- Turns a drive through 90° inside a robot's wrist, at 1:1, against a gear with the same teeth.
- Datum: the point where the two shafts' axes cross.
- Two ball bearings, 25 × 47 × 12 mm, begin at 32 and 54 mm from it.
- Beyond them a pulley, tube or reducer input sits on the shaft with a 6 × 4 × 14 mm key centred at 82 mm. The shaft must end short of 93 mm: in one place another pulley begins there, on the same axis but at its own speed.
- In two of the five places a 12.7 mm shaft runs through this one, in a needle bearing 17.46 mm outside and 9.53 mm long, with a 2.4 mm seal outside it. In the other three a 17.46 mm core plug, 6 mm long, keeps the oil from running out through the shaft. All five should be alike.
- Load: 6.7 Nm peak; up to 4,300 rpm, in oil.
- Each robot has five: 2,000 a year.

Small, fast and loaded at the teeth: that points to gear and shaft in one piece of 16MnCr5. It is turned, its teeth and keyseat are milled, then it is case-hardened, and the shank and needle seat are ground.

The gear has 20 straight teeth of module 2, 9 mm wide. The peak puts 6.7 / 0.0168 = 400 N on a tooth at mid-face. That is 400 / (9 × 1.7 × 0.32) = 82 MPa at the root, which is light for this steel.

A 30 mm shoulder ends at 32 mm and locates the first bearing. The shank is 25.01 mm, for a tight fit in the bearings, and ends at 92 mm.

A 15 mm bore clears the inner shaft by over 1 mm all round and widens to 17.46 mm for the last 13 mm, to take needle bearing and seal, or the plug. The weak spot is there: only 1.6 mm of metal remains under the keyseat.

The part in build123d (millimetres):

```python
"""Bevel shaft."""

import math
from collections import namedtuple
from build123d import *

Keyseat = namedtuple("Keyseat", "width length floor z")
EDGE = 0.5  # chamfer on turned edges
TIGHT = 0.01
X = Vector(1, 0, 0)
Z = Vector(0, 0, 1)


def facing(out, x=0, y=0, z=0, along=None):
    """A face through (x, y, z) that looks along out."""
    return Plane((x, y, z), x_dir=along or (Z if abs(out.X) > 0.99 else X), z_dir=out)


def polar(r, degrees):
    return r * math.cos(math.radians(degrees)), r * math.sin(math.radians(degrees))


def side(r, degrees, y=0):
    """A point of the side view, by its angle from +x toward +z."""
    return Vector(polar(r, degrees)[0], y, polar(r, degrees)[1])


BEARING_NEAR = 32
BEVEL_MODULE, BEVEL_TEETH, BEVEL_FACE, BEVEL_BACKLASH = 2, 20, 9, 0.06
BEVEL_CONE, BEVEL_ROOT, BEVEL_TIP = BEVEL_MODULE * BEVEL_TEETH / math.sqrt(2), 1.1 * BEVEL_MODULE, 0.8 * BEVEL_MODULE  # stub teeth
BEVEL_SHANK = 25 + TIGHT
BEVEL_END = 92
NEEDLE = (12.7, 17.46, 9.53)
BEVEL_BORES = ((15, 79), (NEEDLE[1], BEVEL_END))  # oil runs up the bore to the needle bearing, and the seal sits outside that
KEY = (6, 4, 14, 2.2)  # DIN 6885-3: width, height, length, depth of its seat
BEVEL_KEYSEAT = Keyseat(KEY[0], KEY[2], BEVEL_SHANK / 2 - KEY[3], 82)


def outline(points):
    """A polygon; a third number rounds that corner."""
    with BuildSketch(mode=Mode.PRIVATE) as sketch:
        Polygon(*[p[:2] for p in points], align=None)
        for p in (p for p in points if len(p) > 2):
            fillet(sketch.vertices().sort_by_distance(p[:2])[0], p[2])
    return sketch.face()


def contour(start, steps, inside=False):
    """The (radius, z) along turned steps, with each outer edge chamfered."""
    way, points = (-1 if inside else 1), []
    for k, (d, end) in enumerate(steps):
        for z, along, other in ((steps[k - 1][1] if k else start, 1, k - 1), (end, -1, k + 1)):
            fall = way * (d - steps[other][0]) / 2 if 0 <= other < len(steps) else EDGE
            c = min(EDGE, fall) if d and fall > 0 else 0
            points += [(d / 2 - way * c, z), (d / 2, z + along * c)][::along] if c else [(d / 2, z)]
    return [p for k, p in enumerate(points) if not k or math.dist(p, points[k - 1]) > 1e-6]


def keyseat(seat):
    """The sketch of a keyseat's floor on the +x side of a shaft along z."""
    with BuildSketch(facing(X, seat.floor, 0, seat.z), mode=Mode.PRIVATE) as sketch:
        SlotOverall(seat.length, seat.width)
    return sketch.sketch


def involute(module, teeth, radius, backlash):
    """Half a tooth's angle at a radius, in degrees."""
    pitch, pressure = module * teeth / 2, math.radians(20)
    rolled = math.acos(min(pitch * math.cos(pressure) / radius, 1))
    return math.degrees((math.pi * module / 2 - backlash) / (2 * pitch) + math.tan(pressure) - pressure - math.tan(rolled) + rolled)


def bevel_flank(height):
    """Half the width of a mitre gear's gap at its heel, at a height above the pitch cone."""
    teeth = BEVEL_TEETH * math.sqrt(2)
    r = BEVEL_MODULE * teeth / 2 + height
    return r * math.radians(180 / teeth - involute(BEVEL_MODULE, teeth, r, BEVEL_BACKLASH))


def on_cone(distance, height):
    """Radius and z of a point at a distance from the apex, with a height at the heel."""
    rise = height * distance / BEVEL_CONE
    return (distance + rise) / math.sqrt(2), (distance - rise) / math.sqrt(2)


def bevel_blank(end):
    """The outside of a pinion shaft, from the toe of the teeth to the end of the shank."""
    toe, heel = on_cone(BEVEL_CONE - BEVEL_FACE, BEVEL_TIP), on_cone(BEVEL_CONE, BEVEL_TIP)
    return [toe, heel, (heel[0], heel[1] + EDGE), (15, sum(heel) + EDGE - 15), *contour(0, ((30, BEARING_NEAR), (BEVEL_SHANK, end)))[2:]]


def cut_bevel_teeth():
    heel = facing(side(1, 45), *side(BEVEL_CONE, 45), side(1, -45))
    left, right = ([(h, s * bevel_flank(h)) for h in (-BEVEL_ROOT, 0, BEVEL_TIP + 0.3)] for s in (1, -1))
    gap = heel * Wire([Edge.make_three_point_arc(*left), Edge.make_line(left[2], right[2]), Edge.make_three_point_arc(*right[::-1]), Edge.make_line(right[0], left[0])])
    with PolarLocations(0, BEVEL_TEETH):
        add(Solid.make_loft([gap.transform_geometry(Matrix([[f, 0, 0, 0], [0, f, 0, 0], [0, 0, f, 0]])) for f in (0.5, 1.25)], ruled=True), mode=Mode.SUBTRACT)


with BuildPart() as shaft:
    revolve(Plane.XZ * outline(bevel_blank(BEVEL_END) + contour(bevel_blank(BEVEL_END)[0][1], BEVEL_BORES, True)[::-1]))
    cut_bevel_teeth()
    extrude(keyseat(BEVEL_KEYSEAT), KEY[1], mode=Mode.SUBTRACT)

result = shaft.part
```
